The wire feeder on a robot's elbow needs a housing that carries the feed unit (2.8 kg) and a gas valve, and that a door closes. It swings with the arm in weld dust. 400 a year.

x runs from the inside of the door's front end; depth from the feed unit's mounting face toward the door; height from the insulators' tops.

- Feed unit: M5 threads at x 50 and 150, heights 60 and 125.
- Insulators: M6 threads at x 75 and 145, depths 23 and 83.
- Valve: M4 at x 13 and 31, depth 91. Door catch: M4 at x 42 and 68, depth 139. Both stand on the floor.
- Hinges: on top at height 158, M4 at x 19, 37, 156 and 174, depth 97.5.
- Door: a tray 193 wide inside. Its panel shuts at depth 146, and its top return ends at depth 110.
- A rear end plate and a front strip are welded in.

Three faces carry everything: the back holds the feed unit, the floor the insulators, valve and catch, and the top the hinges. I make them from one blank of 2 mm S235, laser cut and bent twice with an inside radius of 2 mm. The holes then keep their places to each other, and no seam runs through a loaded corner.

The case is 188 mm long, which leaves 2.5 mm to the door at each end. The floor reaches to depth 146, so the shut door rests on its edge. The top stops at 109, 1 mm short of the door's return, so the two don't rub.

Both ends stay open in the blank for the plates that are welded in later. Holes are 5.5 mm for the feed unit, 6.6 mm for the insulators and 4.5 mm for the rest. Six 5 mm vents are cut in the floor near the rear.

CAD program (FreeCAD, mm):

```python
"""Feeder case. It lies on its back: x is the brief's x + 60, y is the height + 110, and z is the depth + 2, from the back's outer face."""

import math
import FreeCAD as App
import Part
from FreeCAD import Vector

CLEAR = {3: 3.4, 4: 4.5, 5: 5.5, 6: 6.6, 8: 9, 10: 11, 16: 18}


def grid(us, vs):
    return tuple((u, v) for u in us for v in vs)


def shifted(places, by):
    return tuple((u + by[0], v + by[1]) for u, v in places)


FEEDER_X, FEEDER_Y, FEEDER_Z, SHEET_T, SHEET_R, DOOR_DEPTH = (58, 255), (-95, 55), (110, 268), 2, 2, 38
HINGES_X = (88, 225)
FLOOR_VENTS = (5, grid((230, 242), (-60, -35, -10)))
INSULATORS = grid((135, 205), (-30, 30))
FEED_MOUNTS = grid((110, 210), (170, 235))

BEND = SHEET_T + SHEET_R
CASE_PANEL = (FEEDER_X[0] + BEND + 0.5, FEEDER_Z[0] + BEND, FEEDER_X[1] - BEND - 0.5, FEEDER_Z[1] - BEND)
HINGE_Y = FEEDER_Y[0] + DOOR_DEPTH + 0.5
CASE_LEGS = {"top": FEEDER_Y[1] - HINGE_Y - 0.5, "floor": FEEDER_Y[1] - FEEDER_Y[0] - SHEET_T}
HINGE_SCREWS_X, HINGE_SCREW_Y = tuple(x + side * 9 for x in HINGES_X for side in (-1, 1)), 12
VALVE_AT = (82, -38)
VALVE_SCREWS = shifted(((-9, 0), (9, 0)), VALVE_AT)
CATCH, CATCH_TAPS = (40, 14, 12), ((-13, 0), (13, 0))  # holds the door shut while the arm moves
CATCH_AT = (115, FEEDER_Y[0] + SHEET_T + CATCH[1] / 2)
CASE_SMALL_HOLES = VALVE_SCREWS + shifted(CATCH_TAPS, CATCH_AT)

x0, z0, x1, z1 = CASE_PANEL


def line(a, b):
    return Part.LineSegment(Vector(x0, *a), Vector(x0, *b)).toShape()


def bend(y, r, side):
    """A quarter circle from the back up into a leg; side: 1 for the top, -1 for the floor."""
    c = r * math.sqrt(0.5)
    return Part.Arc(Vector(x0, y, BEND - r), Vector(x0, y + side * c, BEND - c), Vector(x0, y + side * r, BEND)).toShape()


def leg(y, side, length):
    """The bends, faces and end of a leg, from its outer face round to its inner face."""
    outer, inner = y + side * BEND, y + side * SHEET_R
    return [
        bend(y, BEND, side),
        line((outer, BEND), (outer, length)),
        line((outer, length), (inner, length)),
        line((inner, length), (inner, BEND)),
        bend(y, SHEET_R, side),
    ]


def back_holes(d, places):
    return [Part.makeCylinder(d / 2, SHEET_T, Vector(u, v, 0)) for u, v in places]


def leg_holes(d, places, start):
    return [Part.makeCylinder(d / 2, BEND, Vector(u, start, FEEDER_Y[1] - y), Vector(0, 1, 0)) for u, y in places]


# the bent sheet's section, drawn across x
edges = [line((z0, 0), (z1, 0))]
edges += leg(z1, 1, CASE_LEGS["top"])
edges += [line((z1, SHEET_T), (z0, SHEET_T))]
edges += reversed(leg(z0, -1, CASE_LEGS["floor"]))
section = Part.Face(Part.Wire(edges))
case = section.extrude(Vector(x1 - x0, 0, 0))

holes = back_holes(CLEAR[5], FEED_MOUNTS)
holes += leg_holes(CLEAR[6], INSULATORS, FEEDER_Z[0])
holes += leg_holes(CLEAR[4], CASE_SMALL_HOLES, FEEDER_Z[0])
holes += leg_holes(FLOOR_VENTS[0], FLOOR_VENTS[1], FEEDER_Z[0])
holes += leg_holes(CLEAR[4], grid(HINGE_SCREWS_X, (HINGE_Y + HINGE_SCREW_Y,)), z1)

result = case.cut(holes)
Part.show(result)
```
